Suction in a palm-sized sweeping robot comes from one fan wheel on an upright motor. Datum: the motor's front face, z up along its shaft.

- Shaft: 2 mm, knurled, ending at z 6.5. The motor's nose is 6.15 mm wide and 1.6 high, its can 20.1 mm across. A hook over the can's edge reaches z 1.5, up to 9.3 mm from the axis.
- Ceiling at z 7.3, with a round eye 25 mm across. Two bars cross the eye, 4 mm to each side of the axis.
- Filter clips hang through the eye down to z 4.6, between 6 and 10.5 mm from the axis.
- Casing wall: 29 mm from the axis at the tightest point.
- 9,000 rpm, anticlockwise from above; shaft torque 1 mN m, 3.5 at the start.
- Wanted: about 300 Pa at 1.3 l/s.
- Fine dust passes the filter.
- 200,000 a year, fitted on a hand press without a depth stop.

Pressure sets the diameter. At 54 mm the tip runs at 25 m/s, and 1.2 x 25.4² = 770 Pa, of which 300 is about 40%, a fair share for backward vanes. At 40 mm the same share would give only 165 Pa. The wheel still clears the casing by 2 mm.

It is moulded in ABS as an open disc 1 mm thick, with ten vanes on top that draw straight out. The vanes curve backward for the anticlockwise run. They start 12.3 mm from the axis, outside the hanging clips, and end 0.8 mm under the ceiling.

The disc is dished over the motor's nose and the hook, with at least 0.5 mm to spare. The blind bore is 1.97 mm on the 2 mm shaft and 4.4 mm deep. The shaft's end meets its floor, so the press needs no depth stop. The hub is 5 mm across and passes between the two bars.

The model, in FreeCAD:

```python
"""Impeller. Its z = 0 is the underside of the disc's rim, 0.2 mm above the motor's front face."""

import FreeCAD as App
import Part
from FreeCAD import Vector
from math import cos, degrees, radians, sin, tan


def polar(centre, radius, angle):
    return Vector(centre[0] + radius * cos(radians(angle)), centre[1] + radius * sin(radians(angle)), 0)


CENTRE = (0, 0)
WALL, THIN = 1.2, 1.0
PRESS_D = 1.97
LEAD_IN = 0.3
SKIRT_Z = 4
FLOOR_Z = SKIRT_Z + WALL
IMPELLER_D, IMPELLER_Z, VANE_H, VANES = 54, 32.9, 5.3, 10
MOTOR_L = 25
MOTOR_SHAFT = 6.5
MOTOR_NOSE, MOTOR_TAIL = (6.15, 1.6), (10, 2.3)  # diameter and length
FAN_SEAT_Z = FLOOR_Z + MOTOR_TAIL[1] + 0.2  # the can stands on a ledge, its tail clear of the floor
FAN_FACE_Z = FAN_SEAT_Z + MOTOR_L
UP, DOWN = Vector(0, 0, 1), Vector(0, 0, -1)


def outline(points):
    """A polygon."""
    return Part.Face(Part.makePolygon(points + points[:1]))


def turned(points):
    """A section in radius and z, revolved about z."""
    return outline([Vector(r, 0, z) for r, z in points]).revolve(Vector(0, 0, 0), UP, 360)


def bore(diameter, z0, z1):
    """A round hole from z0 up to z1, with a lead-in at z0."""
    r = diameter / 2
    return turned([(0, z0), (r + LEAD_IN, z0), (r, z0 + LEAD_IN), (r, z1), (0, z1)])


def make_vane(start, middle, end, half_width, z0, z1, draft):
    """A round-ended vane along an arc that runs clockwise; it narrows on the way up by the draft."""
    centre = Part.Arc(start, middle, end).toShape().Curve.Center
    top = half_width - (z1 - z0) * tan(radians(draft))

    def section(point, inner, inner_top):
        out = (point - centre).normalize()
        return outline([
            point + out * inner + UP * z0,
            point + out * half_width + UP * z0,
            point + out * top + UP * z1,
            point + out * inner_top + UP * z1,
        ])

    sweep = degrees((start - centre).getAngle(end - centre))
    body = section(start, -half_width, -top).revolve(centre, DOWN, sweep)
    # each end is half a cone
    start_cap = section(start, 0, 0).revolve(start, UP, 180)
    end_cap = section(end, 0, 0).revolve(end, DOWN, 180)
    return body.multiFuse([start_cap, end_cap]).removeSplitter()


def make_impeller():
    r, floor = IMPELLER_D / 2, FAN_FACE_Z + MOTOR_NOSE[1] + 0.5 - IMPELLER_Z
    end = FAN_FACE_Z + MOTOR_SHAFT - IMPELLER_Z
    # curved backward, for an anticlockwise run
    vane = make_vane(polar(CENTRE, 13, 0), polar(CENTRE, 20, -12), polar(CENTRE, r - 0.9, -30), 0.65, THIN, THIN + VANE_H, 1.5)
    disc = turned([(0, floor), (9.6, floor), (11.6, 0), (r, 0), (r, THIN), (12, THIN), (10, floor + WALL), (2.6, floor + WALL), (2.5, end + THIN), (0, end + THIN)])
    vanes = [vane.rotated(Vector(0, 0, 0), UP, 360 / VANES * k) for k in range(VANES)]
    impeller = disc.multiFuse(vanes).removeSplitter()
    return impeller.cut(bore(PRESS_D, floor, end))


result = make_impeller()
Part.show(result)
```
